Four of these go into every relay, 400,000 a year. Each sits near the tip of a leaf spring and switches 5 A at 250 V AC, touching one fixed contact at rest and the opposite one when the relay operates.

The leaf is 0.25 mm thick and 2.4 wide, with a 1.2 hole centred 1.3 from its tip. The two fixed contacts are domed, 2.6 across, and leave 2.0 between their crowns. With one side closed, the other must stand open by 0.35. The leaf presses with 0.11 to 0.13 N and is tilted by about 3° where the contacts meet. At the inner poles, barriers to the neighbours stand 3.6 apart, centred on the leaf.

One rivet with a contact face at either end serves both positions, so the leaf needs a single hole for its contacts. It is headed from fine silver wire, because 0.11 N is little force to press a poorer contact surface together. The second head is formed as it is riveted into the leaf.

The heights come from the room between the fixed contacts: 2.0 - 0.35 open gap - 0.25 leaf = 1.4, so each head is 0.7 high. They are equal, which keeps the leaf midway between the blades' contacts over its travel.

Both faces are domed by 0.15, since the leaf brings them in at about 3° and a flat face would touch on its rim.

The heads are 2.4 across, exactly the leaf's width. They overlap the 1.2 hole by 0.6 all round and keep 0.6 from the barriers on either side.

CAD program (CadQuery, mm):

```python
"""Moving contact."""

import math

import cadquery as cq

BLADE_T = 0.5
SUPPLY_Z = 6.4
COMMON_Z = SUPPLY_Z + 6.35
NO_Z = COMMON_Z + 6.3
NC_Z = NO_Z + 4.1
RIVET_D = 1.2
FIXED_H = 0.8
GAP = 0.35
DOME = 0.15
LEAF_T = 0.25
LEAF_W = 2.4
MOVING_H = (NC_Z - NO_Z - BLADE_T - LEAF_T - GAP) / 2 - FIXED_H


def dome(d, rim, height):
    """A round head on z = 0 with a spherical face."""
    rise = height - rim
    r = ((d / 2) ** 2 + rise**2) / (2 * rise)
    a = math.asin(d / 2 / r) / 2
    return (
        cq.Workplane("XZ")
        .lineTo(d / 2, 0)
        .lineTo(d / 2, rim)
        .threePointArc((r * math.sin(a), height - r + r * math.cos(a)), (0, height))
        .close()
        .revolve(360, (0, 0, 0), (0, 1, 0))
    )


head = dome(LEAF_W, MOVING_H - DOME, MOVING_H).translate((0, 0, LEAF_T / 2))

result = (
    cq.Workplane("XY")
    .cylinder(LEAF_T, RIVET_D / 2)
    .union(head)
    .union(head.mirror("XY"))
)
```
